An operator reads a monitor through a black front panel that keeps acid fumes out of the electrical space behind it.

Requirements:
- The panel is 6 mm acrylic with an opening of 324 × 250 mm.
- Round the opening, the panel's back has a rebate of 344 × 270 mm, 3 mm deep, with corners of radius 6.
- Nothing may stand proud of the panel's back.
- The panel swings up through 180° for service, so the window must stay in place in any position.
- The screen must be readable, and the joint must be closed all round.
- Room temperature, traces of acid vapour.
- 40 a year.

Clear acrylic is the natural choice: it cements to the acrylic panel and grows with it, so the joint isn't strained by warmth. Glass would need a flexible seal and is attacked by hydrofluoric vapour.

The pane is 3 mm thick and so lies flush in the rebate. At 343.4 × 269.4 mm it has 0.3 mm of play on each side, enough to drop in and for the cement to fill. The 10 mm lap round the opening gives the cement enough area to hold the pane whichever way the panel hangs. Its corners have the rebate's radius of 6 mm, so they need no fitting by hand. It is routed from sheet as a plain outline, without holes.

CAD program (build123d, mm):

```python
"""Monitor window."""

from build123d import *

PANE_T = 6
WINDOW, WINDOW_R, WINDOW_LAP = ((-162, 162), (1670, 1920)), 6, 10


def mid(ends):
    return (ends[0] + ends[1]) / 2


def size(ends):
    return ends[1] - ends[0]


def about(half, middle=0):
    return (middle - half, middle + half)


def span(u, v, r=0, mode=Mode.ADD):
    with Locations((mid(u), mid(v))):
        if r:
            RectangleRounded(size(u), size(v), r, mode=mode)
        else:
            Rectangle(size(u), size(v), mode=mode)


def slab(u, v, r, z, mode=Mode.ADD):
    with BuildSketch(Plane.XY.offset(z[0])) as section:
        span(u, v, r)
    extrude(section.sketch, size(z), mode=mode)


wide, high = (size(ends) + 2 * WINDOW_LAP - 0.6 for ends in WINDOW)
with BuildPart() as part:
    slab(about(wide / 2), about(high / 2), WINDOW_R, (0, PANE_T / 2))

result = part.part
```
